- Function: brings one Ø5 mm cable up through a wet-wiped machine deck without letting water down the hole.
- Datum: centre of the deck's hole, at the upper face of the gasket round it.
- Deck: 17 mm thick with the gasket; hole Ø31 mm.
- A stainless disc, 4 mm thick with a Ø28.3 mm bore, stands on the gasket and holds the part upright.
- A push-in bush for a Ø25 mm hole lines each end, so that the cable does not chafe.
- The cable goes on in one direction to a clip 240 mm away, 17 mm above the deck.
- A feeder's cover stands 43 mm to one side of that line.
- The upper opening must stay at least 20 mm above the deck and face away from falling drops.
- Yearly need: 40.

A swan neck keeps water out by shape alone. The tube rises, turns through 125° and ends facing 35° below the horizontal, so drops run off it and the cable leaves toward its clip. The mouth's lowest edge is 23 mm above the gasket, over the 20 mm asked.

The disc and the bushes fix the section: Ø28 × 1.5 mm tube has the Ø25 bore that the bushes need. It is 304, which welds to the stainless disc and stands wet wiping.

The bend has a centreline radius of 56 mm, twice the diameter, which a mandrel bender makes in this thin wall without wrinkles. It starts 14 mm above the gasket, which leaves 10 mm of straight tube over the disc for the weld. A 44 mm straight at the mouth and one that reaches 36 mm below the gasket give both bushes a round seat. Below the deck 19 mm stands out, within reach for fitting the bush.

The part in FreeCAD (millimetres):

```python
"""Conduit."""

import math

import FreeCAD as App
import Part
from FreeCAD import Vector

CONDUIT_D = 28
CONDUIT_WALL = 1.5
CONDUIT_R = 56
CONDUIT_BEND = 125
CONDUIT_RISE = (-36, 14)
CONDUIT_END = 44


def make_rod(radius):
    """Solid round bar along the conduit's centre line."""
    rise = Part.makeCylinder(
        radius, CONDUIT_RISE[1] - CONDUIT_RISE[0], Vector(0, 0, CONDUIT_RISE[0])
    )

    circle = Part.makeCircle(radius, Vector(0, 0, CONDUIT_RISE[1]))
    disc = Part.Face(Part.Wire(circle))
    centre = Vector(CONDUIT_R, 0, CONDUIT_RISE[1])
    axis = Vector(0, 1, 0)
    bend = disc.revolve(centre, axis, CONDUIT_BEND)

    angle = math.radians(CONDUIT_BEND)
    direction = Vector(math.sin(angle), 0, math.cos(angle))
    end = disc.rotated(centre, axis, CONDUIT_BEND).extrude(direction * CONDUIT_END)

    return rise.fuse(bend).fuse(end).removeSplitter()


def make_conduit():
    outer = make_rod(CONDUIT_D / 2)
    inner = make_rod(CONDUIT_D / 2 - CONDUIT_WALL)
    return outer.cut(inner)


result = make_conduit()
Part.show(result)
```
